Either side of a robot's wrist has a toothed belt drive that must stay dry and untouched when the machine is hosed down; one design of cover has to serve both sides. From the front shaft's axis, on the flat joint face, the rear shaft is at x = -235.7 mm on one side and -219.7 on the other. The face is bounded by a 92 mm radius at the front and 68 mm round x = -235.7. It has fourteen M6 threads: at 84 mm radius at ±28° and ±84°; at 60 mm round the rear centre at 96°, 152°, 208° and 264°; and at x = -54, -117 and -180, y = ±78.9, ±72.5 and ±66.1. Pulleys of 34 mm radius stand 35 mm high. Under them, round each shaft, a bearing flange takes up to 50 mm radius, 7 mm high, and its screw heads up to 49 mm, 13 mm high. At x = -83 an idler can push the belt 45 mm off the centre line, up to 32 mm high. The wrist should stay light. Make 1,000 a year.

This is a light, closed shell with a flat rim, wanted a thousand times a year. I sand-cast it in A356 and machine only the joint face and the screw holes. A sheet shell would need deep drawing tools for this shape.

The outside rises as a dome to 46 mm and draws in toward the crown, so the pattern leaves the sand freely and water runs off. The room inside follows the pulleys and the belt at the idler's full throw. It clears the rear bearing flange by 1.6 mm. At the crown it is 40.5 mm high, which clears the 35 mm pulleys and leaves 5.5 mm of metal.

The rim is 16 mm wide, enough for gasket on both sides of the M6 screws. Counterbores leave 11 mm under the heads, and for their sake the dome's foot is steep: at that height it has drawn in by only 1.8 mm, all round. The heads, 10 mm across, reach to 3 mm from the rim's edge and their 6.6 mm holes to 4.7 mm, so every head bears all round with 1.2 mm to spare, and 2.9 mm of metal stays outside each hole. A rounder foot, drawn in by 5.3 mm at the front, would let the front heads overhang by 2.3 mm and their holes break out at the side. The steep foot adds about 0.07 kg to a cover. The room is long enough for either place of the rear shaft, so the same casting fits both sides.

The model, in CadQuery:

```python
"""Wrist cover."""

import math
import cadquery as cq

clear = {3: 3.4, 4: 4.5, 5: 5.5, 6: 6.6, 8: 9, 10: 11, 12: 13.5, 16: 17.5, 20: 22, 24: 26}
side_r = 92
side_tail_r = 68
cross5_x = -235.7
side_flange, side_rim = 11, 16
side_rows = [(0, 0, 0), (12, 2, 2), (19, 7, 10), (28, 15, 24), (37, 26, 39), (43, 39, 55), (46, 56, 76)]  # the cover's steep foot, then its dome: height, and how far tail and nose stand in
side_room = [(0, 16, 16), (8, 16.5, 17), (15, 17.5, 19), (25, 21.5, 28), (33, 29.5, 42), (38, 42, 59), (40.5, 56, 76)]  # clears the belt at the idler's full throw


def polar(r, angle, x=0, y=0):
    return x + r * math.cos(math.radians(angle)), y + r * math.sin(math.radians(angle))


def wrap(z, a, ra, b, rb):
    """The outline of a belt round two circles."""
    along = math.degrees(math.atan2(b[1] - a[1], b[0] - a[0]))
    off = math.degrees(math.acos((ra - rb) / math.dist(a, b)))
    return (
        cq.Workplane("XY", origin=(0, 0, z))
        .moveTo(*polar(ra, along + off, *a))
        .threePointArc(polar(ra, along + 180, *a), polar(ra, along - off, *a))
        .lineTo(*polar(rb, along - off, *b))
        .threePointArc(polar(rb, along, *b), polar(rb, along + off, *b))
        .close()
    )


def side_outline(z, tail, nose):
    return wrap(z, (cross5_x, 0), side_tail_r - tail, (0, 0), side_r - nose)


def side_loft(rows):
    return cq.Workplane(obj=cq.Solid.makeLoft([side_outline(*row).val() for row in rows]))


side_screws = [*(polar(side_r - side_rim / 2, a) for a in (-84, -28, 28, 84)), *(polar(side_tail_r - side_rim / 2, a, cross5_x) for a in (96, 152, 208, 264)),
               *((x, way * (side_r - side_rim / 2 + 0.4 - x * (side_r - side_tail_r) / cross5_x)) for x in (-54, -117, -180) for way in (1, -1))]

# foot and dome apart: one loft through both would bulge at the crown
form = side_loft(side_rows[:2]).union(side_loft(side_rows[1:]))
room = side_loft(side_room)

head_d, head_h = 13, 20
result = (
    form.cut(room)
    .copyWorkplane(cq.Workplane("XY", origin=(0, 0, side_flange + head_h)))
    .pushPoints(side_screws)
    .cboreHole(clear[6], head_d, head_h, side_flange + head_h)
)
```
